Rating and serial number go on the underside of a hand-held tester, on a plate or label of their own, since the number differs on each of the 10,000 made a year.

The moulded housing has a flat recess for it, 29.1 x 9.8 with R1.5 corners and 0.2 deep. The face round the recess hovers 0.5 mm above whatever the tester stands on, and gets wiped with oily rags. Nothing may stand proud of that face, and no edge should invite a fingernail or a rag. The text must stay readable for the tester's life. It is put on by hand, as one of the last steps.

Each label carries its own number, so it is printed film and not a moulded text. PET film resists oil and does not tear when it is wiped; with adhesive on its back it needs no other fastening. The film alone does not keep the text readable, since the rag reaches the print as well: number and rating are printed by thermal transfer with a resin ribbon made for PET, which withstands oil and rubbing where a wax ribbon would smear.

It is 0.1 thick in a recess 0.2 deep, so its surface lies 0.1 below the housing's face and a rag passes over its edge. At 28.5 x 9.2 it has 0.3 of room on every side, enough to place it by hand without its edge climbing the recess wall.

The corners are R1.2, because a sharp corner is where a film starts to peel. A plain outline like this is die-cut from the roll with a steel-rule tool.

The model, in FreeCAD:

```python
"""Label."""

import FreeCAD as App
import Part
from FreeCAD import Vector

LABEL_SIZE = (28.5, 9.2)
LABEL_T = 0.1

label = Part.makeBox(LABEL_SIZE[0], LABEL_SIZE[1], LABEL_T, Vector(-LABEL_SIZE[0] / 2, -LABEL_SIZE[1] / 2, 0))
corners = [e for e in label.Edges if abs(e.BoundBox.ZLength - LABEL_T) < 0.01]
label = label.makeFillet(1.2, corners)

result = label
Part.show(result)
```
